A robot's head must turn on its base a little past half a turn each way before it meets a hard stop. This swinging piece passes the blow from a lug on the turning part to one of two fixed buffers. Datum: its pivot axis, z = 0 at its underside, −x toward the robot's turning axis; millimetres.

- Pivot: a fixed pin, 23.9 across, with a collar above at z = 40.4.
- Lug: 40 wide with a round nose, z = 0 to 20, its nose centred 105 from the pivot.
- Buffers: domed, 50 across, centred at z = 20. They touch 89 from the pivot after 26° of swing either way.
- Force at the buffer: 30 kN at peak torque, 120 kN in a crash.
- A light spring pulls it back to the middle by a 6 mm pin, 38 from the pivot on the underside.
- A turning flange passes 136 from the pivot.
- 1,000 a year.

The piece is a short lever that takes heavy blows. I saw it from 45 mm quenched and tempered 42CrMo4 plate and mill it all round to size, so it needs no later hardening. A flame would leave a hard edge that can crack under such blows, and plate rolled to 40 mm may be a millimetre over, too thick for the 40.4 mm under the collar.

At the stop, lug and buffer act almost opposite each other, 97 and 89 mm along the lever from the pivot. A crash of 120 kN at the buffer means 110 kN at the lug and only 10 kN net at the pin. The greatest bending moment is 10 kN × 89 mm = 890 N m, at the buffer. A section of 40 × 40 mm carries it at about 85 MPa.

The lug pushes 10 mm lower than the buffer, so the pin must also take about 1,100 N m of tipping. The full 40 mm height gives it a long bearing for that. The arm reaches 128 mm from the pivot, past the lug's nose but 8 mm short of the turning flange.  The 24 mm pivot hole is reamed, and a blind 6 mm hole below takes the spring's pin.

The part in build123d (millimetres):

```python
"""Stop dog. SHEETS also lists other plates of the robot; only "stop_dog" is built here."""

import math
from collections import namedtuple
from build123d import *

XP, XM, YP, YM, ZP, ZM = (1, 0, 0), (-1, 0, 0), (0, 1, 0), (0, -1, 0), (0, 0, 1), (0, 0, -1)
STOCK = 3
LEAD_IN = 0.5
CLEAR = {3: 3.4, 4: 4.5, 5: 5.5, 6: 6.6, 8: 9, 10: 11, 12: 13.5, 16: 17.5}
Bolts = namedtuple("Bolts", "m circle angles")


def evenly(count, start=0):
    return tuple(start + k * 360 / count for k in range(count))


Reducer = namedtuple("Reducer", "body flange thick back front carrier face bore case_bolts carrier_bolts ratio")
RED_S = Reducer(284, 347, 32, -40, 52, 250, 62, 70, Bolts(12, 317, evenly(12, 15)), Bolts(16, 200, evenly(9)), 35)
FLOOR_D = 492
FLOOR_MOUTH = 448
FLOOR_T = 3
FLOOR_BOLTS = Bolts(6, 472, evenly(16, 11.25))
BOX_W = 270
BOX_H = 166
WINDOW_W, WINDOW_H, WINDOW_R = 216, 114, 12
PLATE_T, BRACKET_T, BEND_R = 6, 6, 8
GASKET_T = 2
PLATE_SCREWS = [(y, z) for y in (-118, 0, 118) for z in (-70, 70)]  # from the plate's middle
INLETS = [(-82, 0), (82, 0)]
INLET_CUT, INLET_PITCH = (35, 86), (32, 103)  # heavy-duty housing, size 16 B
USER_INLET, AIR_INLETS = (-36, 36), [(-4, 45), (-4, 23)]
SOCKET_M = 25
BOND_AT = (-56, -36)
BOARD_AT = (0, -20)
BOARD_PITCH = (88, 56)
BATTERY_AT = (32, 40)
BATTERY_D = 25
STOP_T, STOP_W, STOP_R, STOP_GRIP = 20, 40, 205, 10
DOG_X = 310
DOG_L = 128
DOG_T = 40
PIVOT_D = 24
BRIDGE_T = 10
BRIDGE_SCREWS = [(-5, hand * y) for hand in (-1, 1) for y in (108, 138)]
SPRING_X = (200, 272)
HOOK_D = 6
HUB_MOUTH = (232, 162)
COVER_T, COVER_RIM = 3, 19
SIDE_Y, SIDE_SCREWS, SKIRT_SCREWS = -123, [(x, z) for x in (-166, -122) for z in (160, 272)], [(-160, 146), (-128, 146)]
SIDE_FLANGE_X, SIDE_FLANGE_H = -64, 60
USER_OUTLET, AIR_OUTLETS = (-162, 256), [(-162, 202), (-162, 168)]
TRAY_SCREWS = [(-170, -25), (-122, 25)]
JACKET_D, JACKET_CLIP_X = 45, -72
STOP_BOLTS = Bolts(6, 15, evenly(2, 90))
RETAINER_T = 3
RETAINER_PITCH = 62
BUNDLE_D = 20


def frame(at=(0, 0, 0), out=ZP, turn=0):
    """The plane through at that faces out, turned about its normal."""
    out = Vector(out)
    along = Vector(XP) if abs(out.X) < 0.01 else Vector(YP) if abs(out.X) > 0.99 else Vector(ZP)
    return Plane(at, along.rotate(Axis((0, 0, 0), out), turn), out)


def place(at=(0, 0, 0), out=ZP, turn=0):
    return frame(at, out, turn).location


def polar(radius, angle):
    return radius * math.cos(math.radians(angle)), radius * math.sin(math.radians(angle))


def circle_of(bolts, at=(0, 0, 0), out=ZP, turn=0):
    return [tuple(frame(at, out, turn).from_local_coords(polar(bolts.circle / 2, a))) for a in bolts.angles]


def eased(corners):
    """The points of each corner (u, v, size): one if sharp, two if chamfered (size < 0), three if rounded."""
    out = []
    for k, corner in enumerate(corners):
        here, size = Vector(corner[:2]), corner[2] if len(corner) > 2 else 0
        if not size:
            out.append([here])
            continue
        a, b = ((Vector(corners[j % len(corners)][:2]) - here).normalized() for j in (k - 1, k + 1))
        half = math.radians(a.get_angle(b)) / 2
        crown = [here + (a + b).normalized() * (size / math.sin(half) - size)] if size > 0 else []
        leg = size / math.tan(half) if size > 0 else -size
        out.append([here + a * leg, *crown, here + b * leg])
    return out


def closed(corners):
    edges = []
    for points, following in zip(corners, corners[1:] + corners[:1]):
        if len(points) > 1:
            edges.append(Edge.make_three_point_arc(*points) if len(points) == 3 else Edge.make_line(*points))
        if (points[-1] - following[0]).length > 1e-5:
            edges.append(Edge.make_line(points[-1], following[0]))
    face = Face(Wire(edges))
    return face if face.normal_at().Z > 0 else -face


def outline(corners):
    return closed(eased(corners))


def box_corners(u0, u1, v0, v1, radius=0):
    return [(u0, v0, radius), (u1, v0, radius), (u1, v1, radius), (u0, v1, radius)]


def oblong(width, height, radius=0, at=(0, 0)):
    return outline(box_corners(at[0] - width / 2, at[0] + width / 2, at[1] - height / 2, at[1] + height / 2, radius))


def disc(diameter, at=(0, 0)):
    return Face(Wire.make_circle(diameter / 2, Plane((*at, 0))))


def spin(profile, on=Plane.XY, mode=Mode.ADD):
    """Revolves corners (radius, z) about the plane's normal."""
    with BuildSketch(Plane(on.origin, on.x_dir, -on.y_dir)) as section:
        add(outline(profile))
    revolve(section.sketch, Axis(on.origin, on.z_dir), mode=mode)


def rod(diameter, z0, z1, on=Plane.XY, mode=Mode.ADD):
    prism([disc(diameter)], z0, z1, on, mode)


def prism(faces, z0, z1, on=Plane.XY, mode=Mode.ADD):
    with BuildSketch(on.offset(z0)) as section:
        add(faces)
    extrude(section.sketch, z1 - z0, dir=on.z_dir, mode=mode)


Facing = namedtuple("Facing", "name out at size over keep cored", defaults=(STOCK + 1, None, False))
Seat = namedtuple("Seat", "name out at d depth cored over fit", defaults=(0, 0, STOCK + 1, False))
Drilling = namedtuple("Drilling", "name out at d depth thread pitch spot over reamed", defaults=(0, 0, 0, 0, False))
Groove = namedtuple("Groove", "name out at d width bore slope", defaults=(0,))  # at: on the wall nearer the spindle; slope: it narrows that way
Mouth = namedtuple("Mouth", "name out at d")  # the lead-in of a seat that is cut from its other end


def drilled(name, out, at, d, depth, spot=0, over=0, reamed=False):
    return Drilling(name, out, at, d, depth, 0, 0, spot, over, reamed)


def tap_drill(cut):
    return round(cut.d - cut.pitch + 0.01, 1)


def machine(cuts):
    """Takes the machined features off the part that is being built."""
    holes = []
    for cut in cuts:
        with BuildPart() as tool:
            if isinstance(cut, Facing):
                prism([oblong(*cut.size)], 0, cut.over)
                if cut.keep:
                    prism([outline(box_corners(*cut.keep))], 0, cut.over, mode=Mode.SUBTRACT)
            elif isinstance(cut, Seat) and cut.fit:
                spin([(0, -cut.depth), (cut.d / 2, -cut.depth), (cut.d / 2, -LEAD_IN), (cut.d / 2 + LEAD_IN, 0), (0, 0)])
            elif isinstance(cut, Seat):
                rod(cut.d, -cut.depth, cut.over)
            elif isinstance(cut, Groove):
                spin([(0, -cut.width), (cut.d / 2, -cut.width), (cut.d / 2 - cut.width * math.tan(math.radians(cut.slope)), 0), (0, 0)])
            elif isinstance(cut, Mouth):
                spin([(0, -2 * LEAD_IN), (cut.d / 2 - LEAD_IN, -2 * LEAD_IN), (cut.d / 2 + LEAD_IN, 0), (0, 0)])
            else:
                steps = [(tap_drill(cut), -cut.depth, -cut.thread), (cut.d, -cut.thread, 0)] if cut.thread else [(cut.d, -cut.depth, 0)]
                steps += [(cut.spot, 0, cut.over)] if cut.spot else []
                spin([(0, -cut.depth), *[(d / 2, z) for d, *span in steps for z in span], (0, steps[-1][2])])
        if isinstance(cut, Drilling):
            holes += [tool.part.moved(place(at, cut.out)) for at in cut.at]
        else:
            add(tool.part.moved(place(cut.at, cut.out)), mode=Mode.SUBTRACT, clean=False)
    if holes:
        add(holes, mode=Mode.SUBTRACT, clean=False)


HANGER_X, HANGER_REACH, HANGER_DROP = 44, 51, 70
HANGER_SCREWS = [(10, -9), (10, 9)]


def clip_reach(d):
    """From a loop clamp's bundle to its screw."""
    return d / 2 + 9


HUB_COVER_BOLTS = [Bolts(6, mouth + COVER_RIM + 3, evenly(6)) for mouth in HUB_MOUTH]
Sheet = namedtuple("Sheet", "t corners holes taps windows fold cuts", defaults=((), (), (), None, ()))
K_FACTOR = 0.38


def bend_allowance(t):
    return math.pi / 2 * (BEND_R + K_FACTOR * t)


def unfolded(fold, t, height):
    """The x in the flat pattern of a place so high on the flange."""
    return fold + bend_allowance(t) + height - BEND_R - t


def lid(t, diameter, bolts, *holes):
    r = diameter / 2
    return Sheet(t, box_corners(-r, r, -r, r, r), [*holes, *[(x, y, CLEAR[bolts.m]) for x, y, _ in circle_of(bolts)]])


def corners_of(at, pitch):
    return [(at[0] + a * pitch[0] / 2, at[1] + b * pitch[1] / 2) for a in (-1, 1) for b in (-1, 1)]


PLATE_OUTLINE = box_corners(4 - BOX_W / 2, BOX_W / 2 - 4, 3 - BOX_H / 2, BOX_H / 2 - 3, 8)
PLATE_HOLES = [(*p, CLEAR[6]) for p in PLATE_SCREWS]
INLET_SCREWS = [p for at in INLETS for p in corners_of(at, INLET_PITCH)]
BATTERY_SCREW = (BATTERY_AT[0], BATTERY_AT[1] - clip_reach(BATTERY_D))
SIDE_FOLD, HANGER_FOLD, TRAY_FOLD = SIDE_FLANGE_X - BEND_R, HANGER_X - BEND_R - BRACKET_T, 191
HANGER_BLADE = [(28, -19, 4), (28, -66, 8), (100, -66, 5), (100, -36, 5), (52, -36, 8), (52, 19, 8)]  # drop, y, corner radius
LOOP_FOLD, LOOP_DROP = 52, 40
LUG_BOLTS = RED_S.case_bolts._replace(angles=(135, 165, 195, 225))
LUG_HALF = [(-146, 71, 140), (-90, 115, 3), (-108, 138, 6), (-166, 92, 150), (-176, STOP_W / 2, 8), (-STOP_R - STOP_W / 2, STOP_W / 2, STOP_W / 2)]
SHEETS = {
    "connector_plate": Sheet(PLATE_T, PLATE_OUTLINE, [*PLATE_HOLES, (*USER_INLET, SOCKET_M + 0.5), *[(*p, 14.5) for p in AIR_INLETS]],
                             [*[(*p, 4) for p in INLET_SCREWS], *[(*p, 3) for p in corners_of(BOARD_AT, BOARD_PITCH)], (*BATTERY_SCREW, 6), (*BOND_AT, 6)],
                             [box_corners(y - INLET_CUT[0] / 2, y + INLET_CUT[0] / 2, z - INLET_CUT[1] / 2, z + INLET_CUT[1] / 2, 2) for y, z in INLETS]),
    "plate_gasket": Sheet(GASKET_T, PLATE_OUTLINE, PLATE_HOLES, (), [box_corners(-WINDOW_W / 2, WINDOW_W / 2, -WINDOW_H / 2, WINDOW_H / 2, WINDOW_R)]),
    "floor_plate": lid(FLOOR_T, FLOOR_D, FLOOR_BOLTS),
    "floor_gasket": lid(GASKET_T, FLOOR_D, FLOOR_BOLTS, (0, 0, FLOOR_MOUTH + 4)),
    **{name: lid(COVER_T, mouth + 2 * COVER_RIM, bolts) for name, mouth, bolts in zip(("shoulder_cover", "elbow_cover"), HUB_MOUTH, HUB_COVER_BOLTS)},
    "harness_hanger": Sheet(BRACKET_T, [(0, -19, 5), *[(unfolded(HANGER_FOLD, BRACKET_T, z), y, r) for z, y, r in HANGER_BLADE], (0, 19, 5)],
                            [(x, y, CLEAR[6]) for x, y in HANGER_SCREWS], [(unfolded(HANGER_FOLD, BRACKET_T, HANGER_DROP), -HANGER_REACH, 6)], fold=HANGER_FOLD),
    "loop_bracket": Sheet(BRACKET_T, box_corners(-24, unfolded(LOOP_FOLD, BRACKET_T, LOOP_DROP + 12), -28, 28, 8), [(x, y, CLEAR[6]) for x, y, _ in circle_of(STOP_BOLTS)],
                          [(unfolded(LOOP_FOLD, BRACKET_T, LOOP_DROP), clip_reach(BUNDLE_D), 6)], fold=LOOP_FOLD),
    "side_plate": Sheet(PLATE_T, [(-180, 286, 6), (-180, 70, 20), (-134, -34, 6), (-74, -34, 6), (-74, 92, 6), (-108, 92, 4), (-108, 150, 2),
                                  (unfolded(SIDE_FOLD, PLATE_T, SIDE_FLANGE_H), 150, 6), (unfolded(SIDE_FOLD, PLATE_T, SIDE_FLANGE_H), 286, 6)],
                        [*[(*p, CLEAR[8]) for p in SIDE_SCREWS], *[(*p, CLEAR[6]) for p in SKIRT_SCREWS],
                         *[(unfolded(SIDE_FOLD, PLATE_T, SIDE_Y - y), z, d) for (y, z), d in ((USER_OUTLET, SOCKET_M + 0.5), *[(p, 14.5) for p in AIR_OUTLETS])]], fold=SIDE_FOLD),
    "harness_post": Sheet(BRACKET_T, box_corners(60, unfolded(TRAY_FOLD, BRACKET_T, 66), -42, 34, 8),
                          [(-x, -y, CLEAR[6]) for x, y in TRAY_SCREWS],
                          [(-JACKET_CLIP_X, -clip_reach(JACKET_D), 6)], fold=TRAY_FOLD),
    "stop_lug": Sheet(STOP_T, [*LUG_HALF, *[(x, -y, r) for x, y, r in LUG_HALF[::-1]]],
                      cuts=[drilled("bolt holes", ZM, circle_of(LUG_BOLTS, (0, 0, STOP_T - STOP_GRIP)), CLEAR[LUG_BOLTS.m], STOP_GRIP + 1, 20, STOP_T - STOP_GRIP)]),
    "stop_dog": Sheet(DOG_T, [(x, hand * STOP_W / 2, r) for hand in (1, -1) for x, r in ((-DOG_L, 8), (STOP_W / 2, STOP_W / 2))[::hand]],
                      cuts=[drilled("pivot", ZP, [(0, 0, DOG_T)], PIVOT_D, DOG_T + 9, reamed=True), drilled("spring pin", ZM, [(SPRING_X[1] - DOG_X, 0, 0)], HOOK_D, 17)]),
    "dog_bridge": Sheet(BRIDGE_T, [(-23, -155, 10), (12, -155, 10), (24, 0, 200), (12, 155, 10), (-23, 155, 10)], [(*p, CLEAR[12]) for p in BRIDGE_SCREWS],
                        cuts=[drilled("pivot", ZP, [(0, 0, BRIDGE_T)], PIVOT_D, BRIDGE_T + 9, reamed=True)]),
    "bearing_retainer": Sheet(RETAINER_T, box_corners(-37.5, 37.5, -15, 15, 6), [(0, 0, 20), *[(s * RETAINER_PITCH / 2, 0, CLEAR[4]) for s in (-1, 1)]]),
}
sheet = SHEETS["stop_dog"]

t, outer = sheet.t, BEND_R + sheet.t
with BuildSketch() as flat:
    add(outline(sheet.corners))
    add([disc(d, (x, y)) for x, y, d in (*sheet.holes, *sheet.taps)] + [outline(w) for w in sheet.windows], mode=Mode.SUBTRACT)
with BuildPart() as part:
    if sheet.fold is None:
        extrude(flat.sketch, t, dir=ZP)
    else:
        end = sheet.fold + bend_allowance(t)
        strip = lambda x0, x1: flat.sketch & outline(box_corners(x0, x1, -500, 500))
        bend = strip(sheet.fold, end).bounding_box()
        prism(strip(-500, sheet.fold).faces(), 0, t)
        revolve(Plane.YZ.offset(sheet.fold) * outline(box_corners(bend.min.Y, bend.max.Y, 0, t)), Axis((sheet.fold, 0, outer), YM), 90)
        prism(strip(end, 500).faces(), 0, t, Plane((sheet.fold + outer, 0, outer - end), ZP, XM))
    machine(sheet.cuts)

result = part.part
```
